Two supports a year are wanted for a clay cylinder that lies along the top of a mobile robot. The cylinder is 101.6 mm in diameter and weighs about 7 kg when full, three quarters of it on the rear support. Bumps may double that load.

From the cylinder's axis:
- The robot's lid lies 65 mm below. Under it runs a 20 mm wide slotted rail, crosswise, with M5 nuts. The lid has holes for their screws 71 mm to each side.
- A separate strap closes over the cylinder. Its flat feet lie 22.5 mm above the axis, each with one M4 screw 57.5 mm to the side. Tightening must be able to pull the feet down by 0.5 mm.
- Other equipment begins 84 mm to either side.

The cylinder is lifted in and out from above for cleaning, so the strap's screws are undone often. Expect wet clay and wiping down.

Three quarters of 7 kg at double weight is only about 100 N, so a printed PETG block will do, and it doesn't mind wet clay. It is 20 mm thick, as wide as the rail below it.

The lower half follows the cylinder's round. Above the axis the sides go straight up, 102.2 mm apart, so the cylinder goes in from above and still can't roll out. These horns end 22 mm above the axis, which leaves the strap its 0.5 mm to pull down.

A round and a gap of exactly the cylinder's diameter would leave it no clearance, and a print that comes out slightly tight would jam it or hold it up off its seat. So both are 102.2 mm, which gives 0.3 mm on either side, and the round's centre is 0.3 mm above the axis, so that the cylinder still lies at its proper height under the strap.

Each horn is 12.9 mm thick at the axis. A 5 mm hole, 9 mm deep, takes a melted-in M4 insert, because threads in plain plastic would wear out with frequent opening. About 4 mm of plastic remains on either side of it.

Feet 8 mm thick reach out to 80 mm, with 5.5 mm holes at 71 mm, short of the equipment beside them. The block is printed lying on its flat side, so the layers run up into the horns and the strap can't split them off.

The part in CadQuery (millimetres):

```python
"""Cradle."""

import cadquery as cq

SIDES = (1, -1)
CLEAR = {2.5: 2.9, 3: 3.4, 4: 4.5, 5: 5.5, 6: 6.6}  # ISO 273 medium


def mirrored(half):
    """A whole outline from its right half."""
    return [*half, *((-x, y) for x, y in reversed(half) if x)]


PROFILE = 20
TOP_Z = 262
ROOF_Z = TOP_Z + PROFILE / 2
PANEL_T = 3
LID_Z = ROOF_Z + PANEL_T
CRADLE_BOLT_X = 71
CYLINDER_D = 101.6
CYLINDER_Z = 340
CRADLE_HALF = 64
CRADLE_HORN = 22
CLAMP_X = 57.5
CRADLE_PLAY = 0.3  # on either side of the cylinder

base = LID_Z - CYLINDER_Z
seat_r = CYLINDER_D / 2 + CRADLE_PLAY

seat = (
    cq.Workplane("XY")
    .moveTo(-seat_r, CRADLE_HORN)
    .lineTo(-seat_r, CRADLE_PLAY)  # raised, so that the cylinder still lies on its axis
    .threePointArc((0, CRADLE_PLAY - seat_r), (seat_r, CRADLE_PLAY))
    .lineTo(seat_r, CRADLE_HORN)
    .close()
    .extrude(PROFILE / 2, both=True)
)

cradle = (
    cq.Workplane("XY")
    .polyline(mirrored([(CRADLE_BOLT_X + 9, base), (CRADLE_BOLT_X + 9, base + 8), (CRADLE_HALF - 8, base + 8), (CRADLE_HALF, -10), (CRADLE_HALF, CRADLE_HORN)]))
    .close()
    .extrude(PROFILE / 2, both=True)
    .cut(seat)
    .copyWorkplane(cq.Workplane("ZX", origin=(0, base + 8, 0)))
    .pushPoints([(0, s * CRADLE_BOLT_X) for s in SIDES])
    .hole(CLEAR[5], 8)
    .copyWorkplane(cq.Workplane("ZX", origin=(0, CRADLE_HORN, 0)))
    .pushPoints([(0, s * CLAMP_X) for s in SIDES])
    .hole(5, 9)
)

result = cradle
```
